- Carries a 250 g robot's body on two ankles and lets both feet swing.
- Datum: on the top face, under the middle of the robot's body and 3 ahead of the face's own middle (the face runs from y −23 to 29); y back, z up, mm.
- Body floor above: 1.6 thick, 2.2 x 9.5 screws driven down at x ±12.5, y −20.75 and 25.5.
- Ankle axes: along y at x ±25, z −31.5. Each foot's body fills y −18.2 to 21.7 and turns 60° in and 90° out; its upper parts sweep a radius of 27.4. Its lowest parts reach further forward and back, but come no nearer than 11.5 to the axis.
- Rear of each foot: a servo spline, Ø4.8, reaches y 24.7. Its horn has a Ø7.2 hub and one arm, 16 long and 1.5 thick, and must be held against turning at 0.18 N m.
- Front of each foot: a Ø3 steel pin on the axis reaches y −21.3.
- Both feet's leads pass up through 11 x 10 at y −10.7.
- A hand may push either foot fore or aft with 50 N.
- 200 a year; storage to 50 °C.

Each foot needs a bearing at both ends, so I make one plate with a pair of cheeks per ankle. It is printed in PETG, plate on the bed and solid.

The push decides the cheeks. At the front one, 4.5 mm thick, 50 N gives 6 x 50 x 27 / (24.7 x 4.5²) = 16 MPa just under the root chamfer. That pulls across the layers, so it must be tested. The rear cheek is 7 mm thick because the horn lies sunk in it. A slot open at the bottom lets the spline slide up into place, and the horn's hub then locks it.

The pin's bore is blind and drilled through the horn's seat opposite. The Ø3.1 drill runs in a guide bush that fits this Ø7.1 seat and reaches across the fork, close to the front cheek, which keeps the two in line. The drill's point leaves only 0.6 mm of cheek, so a round boss adds 0.5 mm outside.

Between the cheeks the 2.5 mm plate thickens to 6.5 mm toward the middle, as far as the feet's sweep and a wire's width allow.

CAD program (CadQuery, mm):

```python
"""Legs."""

import math
import cadquery as cq

ANKLE_X = 25  # each ankle from the middle
LEG_DROP = 31.5  # ankle axis under the torso
PLAY, RUN = 0.2, 0.3  # printed seats and printed running fits, a side
LEAD_IN = 0.4  # chamfer at the mouths of seats, pockets and screw holes
WIDTH = 68
LEG_PLATE = 2.5
HAUNCH, HAUNCH_X, SWEEP = 6.5, 10.5, 28.8  # between the cheeks the plate thickens inward, over a wire's width clear of the feet's sweep
LEG_ROOT_IN, LEG_ROOT_OUT, LEG_TIP_R = 2, 27, 7
LEG_FRONT, LEG_BACK = -23, 29  # outer faces of the cheeks
FORK_FRONT, FORK_BACK = -18.5, 22  # inner faces of the cheeks
CHEEK_ROOT = 2  # chamfer where the cheeks' inner faces meet the plate
BOSS_D, BOSS_H = 10.5, 0.5  # it backs the pivot's blind bore
PIVOT_IN = 2.8
PIVOT_BORE = 3.1
DRILL_POINT = 118
HORN_TILT = 18  # the horn lies along the rear cheek
PRY_L, PRY_W, PRY_DEEP = 6, 2.6, 0.8  # notch under the horn's tip, to lever it out
LEG_SCREWS = [(s * 12.5, y) for s in (1, -1) for y in ((LEG_FRONT + FORK_FRONT) / 2, (FORK_BACK + LEG_BACK) / 2)]
HATCH_W, HATCH_L, HATCH_R, HATCH_Y, HATCH_EASE = 11, 10, 3.5, -10.7, 0.6  # opening for the feet's leads
FOOT_BACK = FORK_BACK - RUN
SERVO_UP = 6.8
COLLAR_H = 4
SPLINE_D = 4.8
SPLINE_H = 3
COLLAR_TOP = SERVO_UP + COLLAR_H
HUB_D = 7.2
HUB_TOP = COLLAR_TOP + SPLINE_H + 1.2
ARM_T, ARM_ROOT, ARM_TIP, ARM_REACH = 1.5, 5.6, 3.8, 16
HUB_BORE = 7.1  # reamed seat of a horn's hub
ANKLE_SERVO_Y = FOOT_BACK - COLLAR_TOP
LEG_SCREW = (2.2, 9.5, 4.2, 1.83)
PILOT = 0.8


def block(xs, ys, zs):
    """A box between two values on each axis."""
    spans = (xs, ys, zs)
    return cq.Workplane("XY").box(*(abs(s[1] - s[0]) for s in spans)).translate(tuple(sum(s) / 2 for s in spans))


def about(middle, size):
    return middle - size / 2, middle + size / 2


def facing(y, x=0, z=0):
    """The x-z plane at y; it extrudes toward the front."""
    return cq.Workplane("XZ", origin=(x, y, z))


def hatch(low, high):
    """The opening for the feet's leads, eased at both mouths."""
    bore = cq.Sketch().rect(HATCH_W, HATCH_L).vertices().fillet(HATCH_R).reset()
    rim = cq.Sketch().rect(HATCH_W + 2 * HATCH_EASE, HATCH_L + 2 * HATCH_EASE).vertices().fillet(HATCH_R + HATCH_EASE).reset()
    opening = cq.Workplane("XY", origin=(0, HATCH_Y, low)).placeSketch(bore).extrude(high - low)
    for z, inward in ((low, 1), (high, -1)):
        mouth = cq.Workplane("XY", origin=(0, HATCH_Y, z)).placeSketch(rim).extrude(inward * (HATCH_EASE + 0.05), taper=45)
        opening = opening.union(mouth)
    return opening


def pivot_bore(origin, depth):
    """The pivot pin's blind bore, drilled toward the front, with its lead-in."""
    r = PIVOT_BORE / 2
    point = r / math.tan(math.radians(DRILL_POINT / 2))
    return (
        cq.Workplane("XY", origin=origin)
        .polyline([(0, 0), (r + RUN, 0), (r, -RUN), (r, -depth), (0, -depth - point)])
        .close()
        .revolve(360, (0, 0), (0, 1))
    )


def horn_seat(plane, hub, grow, height):
    """Room for a horn's hub and its tapered arm, which points along x."""
    tip = ARM_REACH - ARM_TIP / 2
    corners = [(0, -ARM_ROOT / 2 - grow), (tip, -ARM_TIP / 2 - grow), (tip, ARM_TIP / 2 + grow), (0, ARM_ROOT / 2 + grow)]
    return (
        cq.Workplane(plane)
        .circle(hub / 2)
        .extrude(height)
        .polyline(corners)
        .close()
        .extrude(height)
        .moveTo(tip, 0)
        .circle(ARM_TIP / 2 + grow)
        .extrude(height)
    )


def tangent(x, z, turn):
    """Where a line from (x, z) touches the cheek's round tip."""
    dx, dz = x - ANKLE_X, z + LEG_DROP
    angle = math.atan2(dz, dx) + turn * math.acos(LEG_TIP_R / math.hypot(dx, dz))
    return ANKLE_X + LEG_TIP_R * math.cos(angle), -LEG_DROP + LEG_TIP_R * math.sin(angle)


def horn_plane(side, up):
    """The ankle horn's frame in the torso, raised along its axis: its arm points up the cheek."""
    tilt = math.radians(HORN_TILT)
    return cq.Plane(
        origin=(side * ANKLE_X, ANKLE_SERVO_Y + up, -LEG_DROP),
        xDir=(-side * math.sin(tilt), 0, math.cos(tilt)),
        normal=(0, 1, 0),
    )


inner, outer = tangent(LEG_ROOT_IN, -LEG_PLATE, 1), tangent(LEG_ROOT_OUT, 0, -1)
toe, knee = -LEG_DROP - LEG_TIP_R, (ANKLE_X - LEG_TIP_R, math.sqrt(SWEEP**2 - LEG_TIP_R**2) - LEG_DROP)

# the room between the cheeks
side = [(HAUNCH_X, -HAUNCH), knee, (LEG_ROOT_OUT, -LEG_PLATE), (WIDTH, -LEG_PLATE), (WIDTH, toe - 1)]
fork = (
    facing(FORK_BACK)
    .polyline([(-x, z) for x, z in side] + side[::-1])
    .close()
    .extrude(FORK_BACK - FORK_FRONT)
    .edges("#Y")
    .filter(lambda e: e.Center().z > -2 * HAUNCH)
    .chamfer(CHEEK_ROOT)
)

legs = (
    facing(LEG_BACK)
    .polyline([inner, (LEG_ROOT_IN, -LEG_PLATE), (0, -LEG_PLATE), (0, 0), (LEG_ROOT_OUT, 0), outer])
    .threePointArc((ANKLE_X, toe), inner)
    .close()
    .extrude(LEG_BACK - LEG_FRONT)
    .mirror("YZ", union=True)
    .cut(fork)
    .union(block(about(0, HAUNCH_X), (HATCH_Y, LEG_BACK), (-HAUNCH, 0)))  # behind the hatch it runs across
)
lead_in = (  # lead-in between the cheeks
    cq.Workplane("YZ")
    .polyline([
        (FORK_FRONT - 2 * LEAD_IN, toe),
        (FORK_BACK + 2 * LEAD_IN, toe),
        (FORK_BACK, toe + 4 * LEAD_IN),
        (FORK_FRONT, toe + 4 * LEAD_IN),
    ])
    .close()
    .extrude(WIDTH, both=True)
)
legs = legs.cut(lead_in)
for s in (1, -1):
    x = s * ANKLE_X
    legs = legs.union(facing(LEG_FRONT, x, -LEG_DROP).circle(BOSS_D / 2).extrude(BOSS_H, taper=45))
    # Front cheek: a blind bore, closed all round, drilled in line through the rear one
    legs = legs.cut(pivot_bore((x, FORK_FRONT, -LEG_DROP), PIVOT_IN + PLAY))
    # Rear cheek: the spline slides in by the slot, and the horn's hub locks it there
    legs = legs.cut(block(about(x, SPLINE_D + 2 * PLAY), (FORK_BACK, FOOT_BACK + SPLINE_H + PLAY), (-LEG_DROP, -2 * LEG_DROP)))
    legs = legs.cut(horn_seat(horn_plane(s, HUB_TOP - ARM_T), HUB_BORE, PLAY, LEG_BACK - FORK_BACK))
    legs = legs.cut(
        cq.Workplane(horn_plane(s, HUB_TOP - ARM_T - PRY_DEEP))
        .moveTo(ARM_REACH, 0)
        .rect(PRY_L, PRY_W)
        .extrude(LEG_BACK - FORK_BACK)
    )
    legs = legs.cut(cq.Workplane(horn_plane(s, COLLAR_TOP)).circle(HUB_BORE / 2).extrude(LEG_BACK - FOOT_BACK))
    legs = legs.cut(facing(LEG_BACK, x, -LEG_DROP).circle(HUB_D / 2 + LEAD_IN).extrude(2 * LEAD_IN, taper=45))
legs = legs.cut(hatch(-HAUNCH, 0))

# The holes in which the tapping screws cut their thread
legs = (
    legs.copyWorkplane(cq.Workplane("XY"))
    .pushPoints(LEG_SCREWS)
    .cskHole(LEG_SCREW[0] * PILOT, LEG_SCREW[0] * PILOT + 1.5 * LEAD_IN, 90, depth=LEG_SCREW[1])
)

result = legs
```
